A diver's gloved thumb slides this button 3 mm aft to release the battery cover of an underwater scooter. It runs in a slot through the body's flank; with x aft and z outward from the flank's face, the slot spans x −6.5 to 2.5 and is 6 mm wide. Inside, a separate flat bolt of the same plastic lies between z −3.3 and −5.8 and will be welded on through its 4 × 3.6 mm window, which spans x −5.5 to −1.5. A 3 mm coil spring, centred at z −1.6, pushes forward on the button at x −0.5 with 1.4 N at rest and 3.8 N when slid. It lies in a narrower slot, 3.2 mm wide, which runs on aft through the flank to x 9.5; on the outside only the button keeps it in. Sea water and sand get everywhere. Each scooter has two, so 20,000 a year.

Acetal slides well in a wet plastic slot without grease, and it welds to a bolt of the same material. The button is injection moulded in one piece.

The outer plate is 20 × 9.4 mm, so it still covers the slot's front end by 0.5 mm when slid fully aft. At rest its aft end reaches 0.5 mm past the spring's slot, and so keeps the spring in. Four cross ribs, 1.1 mm high at 4.6 mm pitch, give a wet glove something to push against the 3.8 N spring. The neck is 6 mm long and 5.6 mm wide, which leaves 0.2 mm each side in the slot and 3 mm of travel; its aft face takes the spring. Below it a 4 × 3.6 mm peg fills the bolt's window for the weld. A small core runs up the peg and neck, because a solid block there would sink and show on the face.

The model, in CadQuery:

```python
"""Catch button. A ribbed slider; x runs aft, z out of the body's flank."""

import cadquery as cq

DRAFT = 1.0
BODY_HALF = 36
CATCH_Y = 47.5
CATCH_L = 20
CATCH_H = 9.4
CATCH_NECK = (41, 47)
BOLT_X = (30.2, 32.7)


def centred(half_x, half_y, radius):
    return cq.Sketch().rect(2 * half_x, 2 * half_y).vertices().fillet(radius)


y0, y1 = (y - CATCH_Y for y in CATCH_NECK)
middle = (y0 + y1) / 2

plate = (
    cq.Workplane("XY", origin=(0, 0, 0.1))
    .placeSketch(centred(CATCH_L / 2, CATCH_H / 2, 1.5))
    .extrude(1.6, taper=3)
)
ribs = (
    cq.Workplane("XY", origin=(0, 0, 1.7))
    .rarray(4.6, 1, 4, 1)
    .placeSketch(centred(1.5, CATCH_H / 2 - 0.5, 0.9))
    .extrude(1.1, taper=20)
)
neck = (
    cq.Workplane("XY", origin=(middle, 0, 0.1))
    .rect(y1 - y0, 5.6)
    .extrude(BOLT_X[1] - BODY_HALF - 0.1, taper=0.5)
)
foot = (
    cq.Workplane("XY", origin=(middle, 0, BOLT_X[0] - BODY_HALF))
    .rect(y1 - y0 - 2, 3.6)
    .extrude(BOLT_X[1] - BOLT_X[0])
)
pocket = (
    cq.Workplane("XY", origin=(middle, 0, BOLT_X[0] - BODY_HALF))
    .rect(y1 - y0 - 4.2, 1.4)
    .extrude(BODY_HALF - BOLT_X[0] - 0.4, taper=DRAFT)
)

result = plate.union(ribs).union(neck).union(foot).cut(pocket)
```
